This body holds a butterfly valve between DN80 pipe flanges 46 mm apart and carries its drive. Heights are from the pipe axis.

- M16 flange bolts: 160 mm circle, 22.5° either side of vertical; four locate the body.
- Rubber liner: wraps a rib 33 wide, Ø93 inside; Ø113 lips stand 1.5 proud of each face.
- Stem: Ø16, 14, then 12, tip at −64. Pressed bushes Ø18, 16 and 14, 15 long, start at 135, 48 and −63. O-rings (2 mm cord, Ø13 grooves) at 123 and 130.
- Retaining ring Ø23.6 × 1.5 at 151, under a DIN 472 circlip, 24 × 1.2.
- Drive face at 155: ISO 5211 F05, recess Ø35 × 3, M6 bolts from below.
- Nameplate 36 × 31 at 99, two 2.4 rivets 31 apart.

Loads: 10 bar, 5,000 N from the disc, 65 Nm. Sheltered outdoors. Yearly need: 6,000.

The liner keeps the medium away, so grey iron with powder coating is enough. Sand casting gives ring, neck, lugs and top flange in one piece. The parting lies in the lugs' plane, with 2° draft on the neck and 3° on the ring.

All stem bores are cut from above and step down: 24, 18, 16.2, 16, 14.2, 14 and 12.5 mm. Each bush therefore passes the bores above it freely and stops on its own shoulder. Conical lead-ins protect bushes and O-rings. The 16.2 mm bore squeezes the stem's O-rings by 20%. The bottom bore is blind, so nothing can leak there.

The liner's lips lie in a Ø116 recess, which leaves 1.5 mm all round for the squeezed rubber. The lug holes are 19.5 mm wide and lengthened by 3.5 mm, for play on the M16 bolts. A Ø34.9 spigot, 2.5 high, centres the drive, and milled seats under the flange take the bolts' washers.

The model, in FreeCAD:

```python
"""Body."""

import math
import FreeCAD as App
import Part
from FreeCAD import Vector

FACE_TO_FACE, RING_D, RING_DRAFT, SEAM = 46, 125, 3, 0.5
SEAT_D, RIB_W, RECESS_D = 93, 33, 116  # the liner's seat, the rib that it wraps and the recess for its lips
BOTTOM, TOP = 91, 155  # below and above the pipe's axis
LUG_T, LUG_OUTLINE = 11, [(34, 42), (50, 67, 5), (45, BOTTOM, 17)]
BOLT_CIRCLE, BOLT_ANGLE, SLOT_W, SLOT_RUN = 160, 22.5, 19.5, 3.5
NECK_W, NECK_D, BOSS_W, WAIST = 37, 28, 22, [(22, 50), (14, 74, 25)]
FLUTE_X, FLUTE_Y, FLUTE_Z = 8, 7.5, 116  # corners of the neck, hollowed for the mounting bolts
PLATE_W = 36
PLATE_H = 31
PLATE_Z = 99
PAD_Y = 15
RIVET_X, RIVET_HOLE, RIVET_DEPTH = 15.5, 2.5, 7  # ISO 15977 hole for a 2.4 rivet
CAST_STOCK, CAST_DRAFT = 2, 2
EDGE_BREAK = 0.4  # on the cut edges that a hand meets
FLANGE_D = 65
FLANGE_T = 10
F05_CIRCLE = 50
F05_HOLE = 7
F05_RECESS = 35
BOLT_SEAT, SEAT_CUTTER = 11.5, 6  # the milled seats of the mounting bolts begin this far from the neck's middle
SPIGOT_D, SPIGOT_H = F05_RECESS - 0.1, 2.5  # centres the actuator
TOP_SEAT, UPPER_SEAT, LOWER_SEAT, BUSH_L, BUSH_Z, TOP_BUSH_Z = 18, 16, 14, 15, 48, 135  # each bush is pressed from above onto a shoulder
NECK_BORE, PASSAGE_D, BLIND_D, BLIND_Z = 16.2, 14.2, 12.5, -68  # the bores under those shoulders
BUSH_LEAD, SEAL_MOUTH, TOP_MOUTH = 0.4, 17.3, 18.7  # lead-ins for the bushes and the stem's O-rings
CLIP_BORE, CLIP_FLOOR, CLIP_GROOVE, CLIP_SLOT = 24, 151, 25.2, 1.3  # DIN 472 24 x 1.2
RING_T = 1.5
F05 = [(F05_CIRCLE / 2 * math.cos(math.radians(a)), F05_CIRCLE / 2 * math.sin(math.radians(a))) for a in (45, 135, 225, 315)]


def tan(degrees):
    return math.tan(math.radians(degrees))


def outline(points, y=0, inset=0):
    """A closed wire at y through (x, z) or (x, z, corner radius), drawn in by inset if the points run anticlockwise."""
    corners = [Vector(p[0], y, p[1]) for p in points]
    runs = [(b - a).normalize() for a, b in zip(corners, corners[1:] + corners[:1])]
    normal = Vector(0, -1, 0)
    bends = []
    for p, corner, before, after in zip(points, corners, runs[-1:] + runs[:-1], runs):
        half = before.getAngle(after) / 2
        corner = corner + normal.cross(before + after) * (inset / (1 + before.dot(after)))
        radius = 0
        if len(p) == 3:  # an outer corner gets tighter, an inner one wider
            radius = p[2] - math.copysign(inset, normal.cross(before).dot(after))
        reach = radius * math.tan(half)
        middle = corner + (after - before).normalize() * (radius / math.cos(half) - radius)
        bends.append((corner - before * reach, middle, corner + after * reach))
    edges = []
    for (start, middle, end), following in zip(bends, bends[1:] + bends[:1]):
        if (end - start).Length > 1e-6:
            edges.append(Part.Arc(start, middle, end).toShape())
        edges.append(Part.LineSegment(end, following[0]).toShape())
    return Part.Wire(edges)


def rectangle(x, z, width, height, radius):
    """Rounded corners about x, from z up."""
    return [(x - width / 2, z, radius), (x + width / 2, z, radius), (x + width / 2, z + height, radius), (x - width / 2, z + height, radius)]


def slot(centre, reach, radius):
    """A closed wire square to y; reach leads from the centre to the middle of one end."""
    tip = Vector(reach).normalize() * radius
    side = Vector(0, 1, 0).cross(tip)
    a, b = centre + reach, centre - reach
    return Part.Wire([
        Part.Arc(a + side, a + tip, a - side).toShape(),
        Part.LineSegment(a - side, b - side).toShape(),
        Part.Arc(b - side, b - tip, b + side).toShape(),
        Part.LineSegment(b + side, a + side).toShape(),
    ])


def drafted(points, y0, y1, taper):
    """The outline from y0 to y1, narrowing on the way."""
    return Part.makeLoft([outline(points, y0), outline(points, y1, abs(y1 - y0) * tan(taper))], True, True)


def turned(points):
    """The (r, z) outline revolved about z."""
    return Part.Face(outline(points)).revolve(Vector(0, 0, 0), Vector(0, 0, 1), 360)


def laid(points):
    """The (r, z) outline revolved about the pipe's axis, with z towards -y."""
    return turned(points).rotated(Vector(0, 0, 0), Vector(1, 0, 0), 90)


def drilled(d, depth):
    """A hole from y = 0 inwards, with the drill's point."""
    return laid([(0, 0), (d / 2, 0), (d / 2, -depth), (0, -depth - d / 2 / tan(59))])


def both_sides(points):
    return [*points, *[(-p[0], *p[1:]) for p in reversed(points)]]


def edges_at(shape, y):
    return [e for e in shape.Edges if abs(e.CenterOfMass.y - y) < 0.01]


def blend(body, part, radius):
    """Adds part to body, and rounds the seam between them."""
    before = Part.makeCompound(body.Edges + part.Edges)
    body = body.fuse(part).removeSplitter()
    seam = []
    for e in body.Edges:
        middle = e.valueAt((e.FirstParameter + e.LastParameter) / 2)
        if middle.y < -0.01 and before.distToShape(Part.Vertex(middle))[0] > 0.01:
            seam.append(e)
    return body.makeFillet(radius, seam)


def body_casting():
    """Parted in the plane of the lugs; stock on the pipe faces and the top flange."""
    half, flange_z = FACE_TO_FACE / 2 + CAST_STOCK, TOP - FLANGE_T - 1

    neck = drafted(both_sides([*WAIST, (NECK_W / 2, PLATE_Z - PLATE_H / 2 + 2, 8), (NECK_W / 2, TOP)]), 0, -NECK_D / 2, CAST_DRAFT)
    neck = neck.makeFillet(1.5, [e for e in edges_at(neck, -NECK_D / 2) if e.BoundBox.ZLength > 0.1])

    flutes = []
    for side in (-1, 1):
        flute = drafted(rectangle(side * (FLUTE_X + 15), FLUTE_Z, 30, 60, 9), -PAD_Y - 1, -FLUTE_Y, CAST_DRAFT)
        flutes.append(flute.makeFillet(6, edges_at(flute, -FLUTE_Y)))

    lugs = drafted(both_sides(LUG_OUTLINE), 0, -LUG_T / 2, 3 * CAST_DRAFT)
    lugs = lugs.makeFillet(2, [e for e in edges_at(lugs, -LUG_T / 2) if e.CenterOfMass.z > LUG_OUTLINE[0][1] + 1])

    boss = drafted(rectangle(0, -BOTTOM - 0.5, BOSS_W, 40, 2.5), 0, -PAD_Y, CAST_DRAFT)
    boss = boss.makeFillet(1.5, edges_at(boss, -PAD_Y))

    flange_top = TOP + SPIGOT_H + CAST_STOCK + 0.5
    flange = drafted([(-FLANGE_D, flange_z), (FLANGE_D, flange_z), (FLANGE_D, flange_top), (-FLANGE_D, flange_top)], 0, -FLANGE_D / 2 - 1, 1)
    flange = flange.common(Part.makeCylinder(FLANGE_D / 2, 2 * TOP))

    body = laid([(0, 0), (RING_D / 2, 0), (RING_D / 2 - half * tan(RING_DRAFT), half), (0, half)])
    body = blend(body, neck, 5)
    body = blend(body, lugs, 2)
    body = blend(body, lugs.mirror(Vector(0, 0, 0), Vector(0, 0, 1)), 3)
    body = blend(body, boss, 2)
    seam = laid([(SEAT_D / 2, 0), (RING_D / 2 + SEAM, 0), (RING_D / 2 - SEAM, 1.5), (SEAT_D / 2, 1.5)])  # parting seam
    body = body.fuse(seam).removeSplitter()
    pad = drafted(rectangle(0, PLATE_Z - (PLATE_H + 1) / 2, PLATE_W, PLATE_H + 1, 3), -NECK_D / 2 + 3, -PAD_Y, CAST_DRAFT)  # nameplate pad
    body = body.fuse(pad).removeSplitter()
    for flute in flutes:
        body = body.cut(flute)
    body = blend(body, flange, 1.5)

    depth = LUG_T / 2 + 2
    for angle in (90 - BOLT_ANGLE, 90 + BOLT_ANGLE, 270 - BOLT_ANGLE, 270 + BOLT_ANGLE):
        outward = Vector(math.cos(math.radians(angle)), 0, math.sin(math.radians(angle)))
        centre, reach = outward * ((BOLT_CIRCLE + SLOT_RUN) / 2), outward * (SLOT_RUN / 2)
        mouth = slot(centre - Vector(0, depth, 0), reach, SLOT_W / 2 + depth * tan(4 * CAST_DRAFT))
        body = body.cut(Part.makeLoft([mouth, slot(centre, reach, SLOT_W / 2)], True, True))
    return body.fuse(body.mirror(Vector(0, 0, 0), Vector(0, 1, 0))).removeSplitter()


def stem_bores():
    """From the top down: diameter and floor."""
    return [(TOP_SEAT, TOP_BUSH_Z), (NECK_BORE, BUSH_Z + BUSH_L + BUSH_LEAD), (UPPER_SEAT, BUSH_Z), (PASSAGE_D, BUSH_LEAD - BUSH_Z), (LOWER_SEAT, -BUSH_Z - BUSH_L), (BLIND_D, BLIND_Z)]


def face_rim():
    """Radius at which the ring's draft meets a pipe face."""
    return RING_D / 2 - FACE_TO_FACE / 2 * tan(RING_DRAFT)


face, rib, seat_z, rim = FACE_TO_FACE / 2, RIB_W / 2, TOP - FLANGE_T, face_rim()
body = body_casting()
side = [(SEAT_D / 2, rib - 1), (SEAT_D / 2 + 1, rib), (RECESS_D / 2, rib), (RECESS_D / 2, face), (rim - EDGE_BREAK, face), (rim + 1, face - EDGE_BREAK - 1), (rim + 1, 2 * face), (0, 2 * face)]
body = body.cut(laid([*side, *[(r, -y) for r, y in reversed(side)]]))
body = body.cut(turned([(0, CLIP_FLOOR), (CLIP_BORE / 2, CLIP_FLOOR), (CLIP_BORE / 2, TOP + SPIGOT_H), (SPIGOT_D / 2, TOP + SPIGOT_H), (SPIGOT_D / 2, TOP),
                        (FLANGE_D, TOP), (FLANGE_D, TOP + 10), (0, TOP + 10)]))
for z, way in ((TOP, 1), (seat_z, -1)):  # the flange's rim is broken above and below
    root = z - way * EDGE_BREAK
    body = body.cut(turned([(FLANGE_D / 2 + 1, root - way), (FLANGE_D / 2 + 1, root + 2 * way), (FLANGE_D / 2 - 2, root + 2 * way)]))
for d, floor in stem_bores():
    body = body.cut(Part.makeCylinder(d / 2, TOP - floor, Vector(0, 0, floor)))
for d, mouth, z, angle in ((TOP_SEAT, TOP_MOUTH, CLIP_FLOOR, 30), (NECK_BORE, SEAL_MOUTH, TOP_BUSH_Z, 30), (UPPER_SEAT, NECK_BORE, BUSH_Z + BUSH_L + BUSH_LEAD, 15), (LOWER_SEAT, PASSAGE_D, BUSH_LEAD - BUSH_Z, 15)):
    height = (mouth - d) / 2 / tan(angle)
    body = body.cut(Part.makeCone(d / 2, mouth / 2, height, Vector(0, 0, z - height)))
body = body.cut(Part.makeCylinder(CLIP_GROOVE / 2, CLIP_SLOT, Vector(0, 0, CLIP_FLOOR + RING_T + 0.1)))
for x, y in F05:
    body = body.cut(Part.makeCylinder(F05_HOLE / 2, FLANGE_T + 2, Vector(x, y, TOP - FLANGE_T - 2)))
for way in (-1, 1):
    for x in (-BOLT_SEAT - 15, BOLT_SEAT + 15):
        centre, reach = Vector(x, way * BOLT_SEAT, seat_z - SEAT_CUTTER / 2), Vector(15, 0, 0)
        seat = slot(centre, reach, SEAT_CUTTER / 2)
        end = slot(centre - Vector(0, way * SEAT_CUTTER / 3, 0), reach, SEAT_CUTTER / 2 - SEAT_CUTTER / 3)
        body = body.cut(Part.Face(seat).extrude(Vector(0, way * FLANGE_D / 2, 0)))
        body = body.cut(Part.makeLoft([seat, end], True, True))  # each seat runs out in a bevel
for x in (-RIVET_X, RIVET_X):
    body = body.cut(drilled(RIVET_HOLE, RIVET_DEPTH).translated(Vector(x, -PAD_Y, PLATE_Z)))

result = body
Part.show(result)
```
